- Stores the spliced fibres of an optical test module, 0.9 mm thick, at a bend radius of 25 mm or more.
- It also holds two fibre couplers (3 x 20 mm tubes) and five splice sleeves (2.4 x 25 mm).
- Datum: tray centre on the circuit board, seen from the open side.
- Board screws, 2.2 mm: (0, ±24).
- Parts on the board stand up to 6.6 mm high beneath the tray. The lid comes down to 14.9 mm above the board.
- Fibres arrive from lasers at (41.5, -17.5) and (48.5, -17.5), heading +y; from a photodiode at (-45, 14.5), heading -y; and from the optical port at (-29, -43), heading +y.
- Case walls inside: 115 mm apart. Two round screw bosses of the case, 11.4 mm across, stand beside the tray's corners at (-38, 41.5) and (30, -47.5).
- Fibres are laid by hand and must not spring out.
- 4,000 a year.

Bend radius sets the plan. A central hub with 29.5 mm round ends, 20 mm apart, keeps a tight fibre at about 29.8 mm on its axis. Round it a 90 x 90 mm wall leaves a channel 14 mm wide at the sides, where saddles locate couplers and sleeves along straight runs. The saddles end 0.7 mm below the tubes' axes and cannot grip, so each coupler and sleeve is glued in with silicone. At the ends 4 mm is enough for bare fibre. The wall's corners, rounded to 32.5 mm, clear the nearer screw boss by 0.4 mm.

Two legs lift the floor 7 mm, clear of the parts below, and take the board screws inside the hub. The wall is 7.6 mm high, so the total is 14.6 mm, 0.3 mm under the lid.

Two opposite corners are cut away through wall and floor. One admits the lasers' fibres, the other those of photodiode and port.

Six tabs hold the coils down. At the ends they leave a gap of 1.4 mm, through which a fibre is pressed in. The tray is injection-moulded PC-ABS V0; windows in the floor let the mould form the tabs' undersides without slides.

The model, in FreeCAD:

```python
"""Fibre tray. z = 0 is the underside of the floor. Hub and wall keep the fibre to its least radius, and tabs keep it in."""

import math

import FreeCAD as App
import Part
from FreeCAD import Vector

DRAFT = 1
HEAD_WELL = 6.4
SMALL_CLEAR = 2.5
PCB_T = 1.6
OTDR_Z = -9
OTDR_BACK = OTDR_Z - PCB_T
TRAY_Z = -17.6
TRAY_W = 90
TRAY_T = 1.6
TRAY_H = 7.6
TRAY_WALL = 1.4
COIL_R, HUB_RUN, TRAY_GATE, TRAY_GATE_R = 30.5, 20, (16, 24), 46.5
TRAY_TABS, TAB_W, TAB_T = [(0, 29.4, 2.3), (90, 43.6, -2.8), (135, 48.7, -10.5)], 6, 1.2  # over the fibre: angle, radius of the root, reach
TRAY_POSTS, TRAY_FOOT = [(0, -24), (0, 24)], 3
TUBE, TUBE_X, TUBE_Z = (3, 20), COIL_R + 3.1, TRAY_T + 1.6  # combiner and coupler
SLEEVE, SLEEVE_XS = (2.4, 25), [TUBE_X + 3 + 2.5 * k for k in range(3)]  # over the splices

ORIGIN, X, Y, Z = Vector(0, 0, 0), Vector(1, 0, 0), Vector(0, 1, 0), Vector(0, 0, 1)


def narrowing(z0, z1, draft=DRAFT):
    return abs(z1 - z0) * math.tan(math.radians(draft))


def rim(centres, r, z0, z1):
    """Drafted corners about the centres, counterclockwise from +x, and the straight sides between them."""
    turn = 360 / len(centres)
    corners = [(0, z0), (r, z0), (r - narrowing(z0, z1), z1), (0, z1), (0, z0)]
    profile = Part.Face(Part.makePolygon([Vector(x, 0, z) for x, z in corners]))
    pieces = []
    for k, centre in enumerate(centres):
        section = profile.rotated(ORIGIN, Z, k * turn).translated(centre)
        pieces.append(section.revolve(centre, Z, turn))
        pieces.append(section.extrude(centres[k - 1] - centre))
    return pieces


def block(size, z0, z1, r):
    """Rectangular pads or pockets."""
    x, y = size[0] / 2 - r, size[1] / 2 - r
    centres = [Vector(x, y, 0), Vector(-x, y, 0), Vector(-x, -y, 0), Vector(x, -y, 0)]
    core = Part.makeBox(2 * x, 2 * y, abs(z1 - z0), Vector(-x, -y, min(z0, z1)))
    return core.multiFuse(rim(centres, r, z0, z1)).removeSplitter()


def pad(length, width, z0, z1, draft=DRAFT):
    """Pad with sharp corners, narrowing upwards."""
    x, y, inset = length / 2, width / 2, narrowing(z0, z1, draft)
    wedge = Part.makeWedge(-x, z0, -y, -y + inset, -x + inset, x, z1, y, y - inset, x - inset)
    return wedge.rotated(ORIGIN, X, 90)


def post(d, z0, z1, spots):
    """Round bosses or cored holes."""
    return [
        Part.makeCone(d / 2, d / 2 - narrowing(z0, z1), abs(z1 - z0), Vector(x, y, z0), Vector(0, 0, z1 - z0))
        for x, y in spots
    ]


def both_sides(spots):
    return [(side * x, y) for side in (-1, 1) for x, y in spots]


def hub(radius, z0, z1):
    centres = [Vector(0, HUB_RUN / 2, 0), Vector(0, -HUB_RUN / 2, 0)]
    pieces = rim(centres, radius, z0, z1)
    return pieces[0].multiFuse(pieces[1:]).removeSplitter()


def tray_tabs(z0, z1, rooted, more=0.0, draft=0):
    """The tabs, rooted so deep in their walls; with more, the windows under them."""
    tabs = []
    for angle, root, reach in TRAY_TABS:
        middle = root + (reach + math.copysign(1, reach) * (more - rooted)) / 2
        tab = pad(abs(reach) + rooted + more, TAB_W + 2 * more, z0, z1, draft).translated(Vector(middle, 0, 0))
        tabs += [tab.rotated(ORIGIN, Z, angle), tab.rotated(ORIGIN, Z, angle + 180)]
    return tabs


legs, corner, inside = TRAY_Z - OTDR_BACK, (TRAY_W - SLEEVE[1]) / 2, TRAY_W - 2 * TRAY_WALL
tray = block((TRAY_W, TRAY_W), 0, TRAY_H, corner)
tray = tray.cut(block((inside, inside), TRAY_H, TRAY_T, corner - TRAY_WALL))

gate = block(TRAY_GATE, TRAY_H, 0, 2).translated(Vector(TRAY_GATE_R, 0, 0))
for angle in (45, 225):
    tray = tray.cut(gate.rotated(ORIGIN, Z, angle))

tray = tray.fuse(hub(COIL_R - 1, TRAY_T, TRAY_H))
tray = tray.cut(hub(COIL_R - 1 - TRAY_WALL, TRAY_H, TRAY_T))

# saddles of combiner, coupler and splices
saddle = pad(12, TUBE[1] - 4, TRAY_T, TUBE_Z - 0.7)
tray = tray.fuse([saddle.translated(Vector(x, y, 0)) for x, y in both_sides([(TUBE_X + 4.5, 0)])])
for (d, _), xs in ((TUBE, [TUBE_X]), (SLEEVE, SLEEVE_XS)):
    grooves = [
        Part.makeCylinder((d + 0.06) / 2, TUBE[1], Vector(x, -TUBE[1] / 2, z), Y)
        for x, z in both_sides([(x, TUBE_Z) for x in xs])
    ]
    tray = tray.cut(grooves)

tray = tray.cut(tray_tabs(0, TRAY_H - TAB_T, 0.2, 0.3, DRAFT))
tray = tray.fuse(tray_tabs(TRAY_H - TAB_T, TRAY_H, 0.7))

tray = tray.fuse(post(HEAD_WELL + 3.4, 0, legs, TRAY_POSTS))
tray = tray.cut(post(HEAD_WELL + 0.4, TRAY_T, legs + TRAY_FOOT, TRAY_POSTS))
tray = tray.cut([Part.makeCylinder(SMALL_CLEAR / 2, TRAY_FOOT, Vector(x, y, legs)) for x, y in TRAY_POSTS])

result = tray.removeSplitter()
Part.show(result)
```
